A spring-return actuator shuts a gas cylinder's valve. After fitting, its spring is wound by turning the whole actuator 30° by hand on a fixed ring. This plate carries the actuator and is what the hand turns.

Angles run anticlockwise from above, from the cabinet's right, with the spring wound; radii from the cylinder's axis.
- Actuator on top: 12 mm shaft, three M4 threads at radius 24 (60°, 180°, 300°).
- Ring below: three 6 mm shoulder screws, 4 under the head, at radius 47.5 (15°, 135°, 255°). They guide and limit the turn; winding is clockwise.
- Index plunger: M10 x 1, screwed into a nut that is welded on top of the plate, radius 72, 315°.
- Two M8 sensors: radius 49, 45° and 315°.
- Washers of 24 diameter lie on the ring at radius 75, 90° and 270°, and the ring may shift 4 against them; a wall stands 184 to the right.
- Torque 8 N m, with about 60 N at the hand.
- Indoors; 400 a year.

Winding takes 8 N m, and a hand should need only about 60 N, so it must pull some 130 mm from the axis. I therefore cut disc and lever from one piece of sheet, with the lever 160 long and its last 60 mm free for the hand: 8/0.13 = 62 N.

The lever points to 315°, so that the index plunger sits on it. It is 24 wide, and its weakest section is where it meets the disc: 62 x 74 = 4,600 N mm on 288 mm³, or 16 MPa. So 3 mm sheet is enough, and it turns freely under the 4 mm shoulders.

Three curved slots, 6.3 wide, let the plate turn 30° and stop it at both ends. The disc is 114 across, which leaves 6 mm outside the slots and at least 2 mm to the washers.

Stainless 304 needs no paint, which would rub off on the ring. All holes are laser cut with the outline, so they keep their angles to each other.

The model, in CadQuery:

```python
"""Actuator plate."""

import math
import cadquery as cq

WALL = 3
CLEAR = {3: 3.4, 4: 4.5, 5: 5.5, 6: 6.6, 8: 9, 12: 14}
SHOULDER_D = 6
SLIDE_PLAY = 0.3
SENSOR_D = 8
FLAG_R = 49
FLAG_ANGLE = 45
WHEEL_TURN = 270
WINDUP = 30
SWIVEL_D, SWIVEL_R, SWIVEL_ANGLES = 114, 47.5, (15, 135, 255)
LEVER_L = 160
LEVER_W = 24
LEVER_ANGLE = -45
INDEX_R = 72
INDEX_D = 10
VANE_SHAFT = 12
VANE_SCREWS = 48
MIDDLE = ((0, 0),)


def polar(r, *angles):
    return [(r * math.cos(math.radians(a)), r * math.sin(math.radians(a))) for a in angles]


def arc_slot(d, r, starts, turn, z0, z1):
    """Slots about the origin, in each of which a pin of d runs from its angle through this turn, and meets both ends."""
    play = math.copysign(math.degrees(SLIDE_PLAY / 2 / r), turn)
    half = (d + SLIDE_PLAY) / 2
    outline = cq.Workplane("XY").workplane(offset=z0)
    for start in starts:
        angles = (start + play, start + turn / 2, start + turn - play)
        in_start, in_middle, in_end = polar(r - half, *angles)
        out_start, out_middle, out_end = polar(r + half, *angles)
        outline = (
            outline.moveTo(*in_start)
            .threePointArc(in_middle, in_end)
            .tangentArcPoint(out_end, relative=False)
            .threePointArc(out_middle, out_start)
            .tangentArcPoint(in_start, relative=False)
            .close()
        )
    return outline.extrude(z1 - z0)


VANE_HOLES = polar(VANE_SCREWS / 2, 60, 180, 300)
WHEEL_SENSORS = polar(FLAG_R, FLAG_ANGLE, FLAG_ANGLE + WHEEL_TURN)
INDEX_AT = polar(INDEX_R, LEVER_ANGLE)

plate = (
    cq.Workplane("XY")
    .circle(SWIVEL_D / 2)
    .extrude(WALL)
    .pushPoints(polar(LEVER_L / 2, LEVER_ANGLE))
    .slot2D(LEVER_L, LEVER_W, LEVER_ANGLE)
    .extrude(WALL)
    .pushPoints(MIDDLE)
    .circle((VANE_SHAFT + 2) / 2)
    .cutBlind(WALL)
    .pushPoints(VANE_HOLES)
    .circle(CLEAR[4] / 2)
    .cutBlind(WALL)
    .pushPoints(WHEEL_SENSORS)
    .circle((SENSOR_D + 0.5) / 2)
    .cutBlind(WALL)
    .pushPoints(INDEX_AT)
    .circle((INDEX_D + 0.5) / 2)
    .cutBlind(WALL)
    .cut(arc_slot(SHOULDER_D, SWIVEL_R, SWIVEL_ANGLES, -WINDUP, 0, WALL))
)

result = plate
```
